Where a robot's tool flange leaves the wrist, a shaft seal must be held round it and the gap covered. The fixed wrist tube is aluminium, Ø54 outside and Ø50 in its bore; from its end face the Ø40 steel flange projects 4 mm and turns at up to 120 rpm, and the reducer inside ends 9.5 mm below that face. The seal is 40 × 47 × 4. No useful load reaches this piece, but dust and oil mist do, and the flange's face must stay proud for tools; 800 are needed a year.

Only 5 mm of radius separates flange and tube, and the seal takes 3.5 of it. That leaves no room for screws, so the ring is pressed in. Its spigot is 5 mm deep and Ø50.08, 0.08 over the bore. The mismatch amounts to 0.08 / 50 × 69,000 = 110 MPa, shared between ring and tube, well below the yield of 6061-T6.

The seal sits in a Ø47 bore against a 1.2 mm lip at the outer end. The lip's opening is Ø41, which clears the turning flange by 0.5 mm all round and shields the seal from chips.

Outside, the ring continues the tube at Ø54 for 2.5 mm, with a 1 mm chamfer. The flange still stands 1.5 mm proud. Spigot and seal seat are turned in one chucking, so the seal runs concentric with the tube.

The model, in OpenSCAD:

```openscad
// Nose ring. It lies along z, measured from the wrist centre: the end face of the wrist tube (the nose) is at z = 76, and the tool is on the +z side.

$fn = 96;

LEAD = 0.5;
BREAK = 0.3;
NOSE = 54;
NOSE_END = 76;
RING_END = 78.5;
J6_UNIT = [50, 40, 49, 66.5, 45, 17];
TOOL_BOSS = 40;
SEAL = [40, 47, 4];

RING_SPIGOT = J6_UNIT[0] + 0.08;  // pressed into the nose
RING_START = NOSE_END - 5;
SEAL_END = RING_END - 1.2;
RING_BORE = TOOL_BOSS + 1;

// Half sections (radius, height)
outside = [
    [RING_SPIGOT / 2 - LEAD, RING_START],
    [RING_SPIGOT / 2, RING_START + LEAD],
    [RING_SPIGOT / 2, NOSE_END],
    [NOSE / 2, NOSE_END],
    [NOSE / 2, RING_END - 1],
    [NOSE / 2 - 1, RING_END]
];

inside = [
    [RING_BORE / 2 + BREAK, RING_END],
    [RING_BORE / 2, RING_END - BREAK],
    [RING_BORE / 2, SEAL_END + BREAK],
    [RING_BORE / 2 + BREAK, SEAL_END],
    [SEAL[1] / 2, SEAL_END],
    [SEAL[1] / 2, RING_START + BREAK],
    [SEAL[1] / 2 + BREAK, RING_START]
];

module ring() {
    rotate_extrude()
        polygon(concat(outside, inside));
}

ring();
```
